- Joins a telescopic stay to the lid that it props open. Zero is the middle of the seat.
- Seat: the crown of a lid stiffener in 1.2 mm sheet, flat for 45 mm in the direction of the stay and long the other way.
- Pin: 6 mm, parallel to the hinge, its axis 10 mm above the seat. It has 26 mm between its head and its split pin.
- The stay's head is 21 mm wide, with ears rounded to 7 mm about the pin. It swings between about 0° and 5° from the lid's plane.
- The stay pushes with up to 670 N and pulls with up to 480 N, nearly parallel to the seat.
- Alkaline splashes; the joint gets a drop of oil.
- 3,000 a year.

A shallow U holds the pin on both sides of the stay, so the pin cannot tip. It is laser-cut from 1.5 mm DC01, bent with a gooseneck punch, tumbled, spot-welded to the stiffener and powder coated.

Outside it is 25 mm wide, within the pin's 26 mm. Inside, 22 mm leaves the stay's head 0.5 mm a side. The holes are 6.4 mm for a free 6 mm pin, and even with all the thrust on one cheek the bearing pressure is 670 / (6 x 1.5) = 74 MPa.

The load acts 10 mm above the seat and tries to tip the bracket. A 36 mm base keeps the force at its edge to 670 x 10 / 36 = 186 N, and still fits on the flat crown. The cheeks run the full length of the base, then narrow to a 7 mm radius round the pin.

Above the 1.5 mm base, the stay's rounded ears have 1.5 mm of clearance in every position.

The part in build123d (millimetres):

```python
"""Lid bracket."""

from math import asin, degrees, sqrt
from build123d import *

SHEET = 1.2
STRIP = 1.5
TANK_W = 525
TANK_H = 270
FLOOR_Z = 610
TOP = FLOOR_Z + TANK_H
OPEN = 75
HINGE_BORE = 4.4
CURL_R = HINGE_BORE / 2 + SHEET
HINGE = Vector(0, TANK_W / 2 + 1, TOP + CURL_R)
HAT_H = 15
HAT_AT = 260
PIN_HOLE = 6.4
EYE = 7
WALL_PIN = Vector(0, 220, 850)
LID_PIN_H, EAR = 10, 10  # a flat head, so that the lid shuts over work 50 high
CLEVIS_W, CLEVIS_L = 25, 36
LID = Pos(HINGE) * Rot(180 - OPEN, 0, 0) * Pos(0, 0, -CURL_R)  # the lid's inner face, y forward from the hinge
CROWN = LID * Pos(0, HAT_AT, HAT_H)
LID_PIN = (CROWN * Pos(0, 0, LID_PIN_H)).position
SPAN = LID_PIN - WALL_PIN
STAY_L = sqrt(SPAN.length**2 - EAR**2)


def folded(t, length, *points):
    """A strip along x, bent about a middle line through points (y, z)."""
    with BuildPart() as strip:
        with BuildSketch(Plane.YZ):
            with BuildLine():
                FilletPolyline(*points, radius=1.5 * t)
            trace(line_width=t)
        extrude(amount=length / 2, both=True)
    return strip.part


def cheek(corners, eye, r):
    """An outline through corners (y, z), rounded about a pin hole at eye."""
    with BuildSketch() as sketch:
        ends = [Vector(corners[i]) - Vector(eye) for i in (-1, 0)]
        touch = [Vector(eye) + v.normalized().rotate(Axis.Z, way * (90 - degrees(asin(r / v.length)))) * r for v, way in zip(ends, (1, -1))]
        with BuildLine():
            outline = Polyline(touch[1], *corners, touch[0])
            TangentArc(*touch, tangent=outline % 1)
        make_face()
        with Locations(eye):
            Circle(PIN_HOLE / 2, mode=Mode.SUBTRACT)
    return Plane.YZ * sketch.sketch


def clevis(t, width, floor, corners, eye):
    """A U with its back on z = floor and two like cheeks."""
    with BuildPart() as part:
        x, top = (width - t) / 2, eye[1] + 2 * EYE
        add(folded(t, 2 * STAY_L, (-x, top), (-x, floor + t / 2), (x, floor + t / 2), (x, top)), rotation=(0, 0, 90))
        extrude(cheek(corners, eye, EYE), width, both=True, mode=Mode.INTERSECT)
    return part.part


y = CLEVIS_L / 2

result = clevis(STRIP, CLEVIS_W, 0, [(-y, LID_PIN_H), (-y, 0), (y, 0), (y, LID_PIN_H)], (0, LID_PIN_H))
```
